- Keeps the magnets on a servo motor's rotor if their adhesive fails, and holds back chips of the brittle magnet material.
- Magnets: ten arcs in a ring, 27.6 mm in outside diameter and 24.5 mm long. Each weighs 3.9 g, with its centre of mass 12.1 mm from the axis. There are small gaps between them.
- Stator: bore 28.6 mm. At least 0.3 mm must stay free all round while the rotor turns.
- Every tenth of a millimetre between magnets and stator costs torque.
- Speed up to 5000 rpm. The stator's teeth and currents make the field at the rotor's surface pulsate.
- The rotor sits in a closed motor in halls at 40 °C and runs warmer than that.
- One per motor, 50,000 motors a year.

At 5000 rpm, or 524 rad/s, the ten magnets pull outward with 10 × 0.0039 kg × 0.0121 m × 524² = 130 N. Spread round the ring, that is a tension of 130 / 2π = 21 N in the band.

A metal sleeve would carry this too, but the pulsating field would drive eddy currents through it and heat the magnets beneath. I wind glass fibre in epoxy straight onto the magnets and cure it there. It does not conduct, its fibres lie along the pull, and it follows the real diameter of the bonded magnets, so no fit has to be ground.

The wall is 0.15 mm. Over the full 24.5 mm its section is 3.7 mm², and 21 / 3.7 gives about 6 MPa, very little for glass fibre. The outside comes to 27.9 mm and leaves 0.35 mm to the stator. A wall of 0.25 mm would leave only 0.25 and break the limit.

The band covers the magnets' whole length, so no part of their outer face is left bare.

The part in CadQuery (millimetres):

```python
"""Retaining band."""

import cadquery as cq

SHEET = 0.35
SHEETS = 70
STACK_L = SHEET * SHEETS
MAGNET_D = 27.6
BAND_T = 0.15

bore = MAGNET_D
d = MAGNET_D + 2 * BAND_T
length = STACK_L

result = cq.Workplane("XY").circle(d / 2).circle(bore / 2).extrude(length)
```
